- Job: steady the free lower end of a hanging upright that carries one side of a blank magazine.
- The upright is 80 mm square and hangs from the roof. Its lower end is 1,150 mm above the floor.
- The frame's corner post, also 80 mm square, stands in line with it. The clear gap between their faces is 150 mm.
- The tie joins them right at the upright's lower end.
- Load at the upright: up to 900 N down, and 400 N sideways because the magazine overhangs.
- It is wiped daily, so no open ends or pockets.
- 12 a year.

A flat bar would span the 150 mm gap, but it is weak in one of the two directions that the magazine loads. A square tube is equally stiff in both.

I use 80 × 80 × 2.5 mm tube in 304. It matches the faces it meets, so both ends close completely when welded and no water gets in. It can also be cut from what is left of the frame's own lengths.

Taken as a cantilever from the post, with the load on the middle of the upright, 150 + 40 = 190 mm out, it sees 900 N × 190 mm = 171 N m down and 76 N m sideways. With a section modulus of about 19,400 mm³ that is 9 + 4 = 13 N/mm².

The piece is one square saw cut at each end, 150 mm long, with no holes.

The model, in CadQuery:

```python
"""Jamb tie."""

import cadquery as cq

TUBE = 80
FRAME_WALL = 2.5
WIDTH = 1650
JAMB_Y = 1380


def flat(w, h, r, length):
    return cq.Workplane("XY").rect(w, h).extrude(length).edges("|Z").fillet(r)


def box_section(w, h, wall, length):
    bore = flat(w - 2 * wall, h - 2 * wall, 1, length)
    return flat(w, h, wall + 1, length).cut(bore)


piece = box_section(TUBE, TUBE, FRAME_WALL, WIDTH - 1.5 * TUBE - JAMB_Y)

result = piece
```
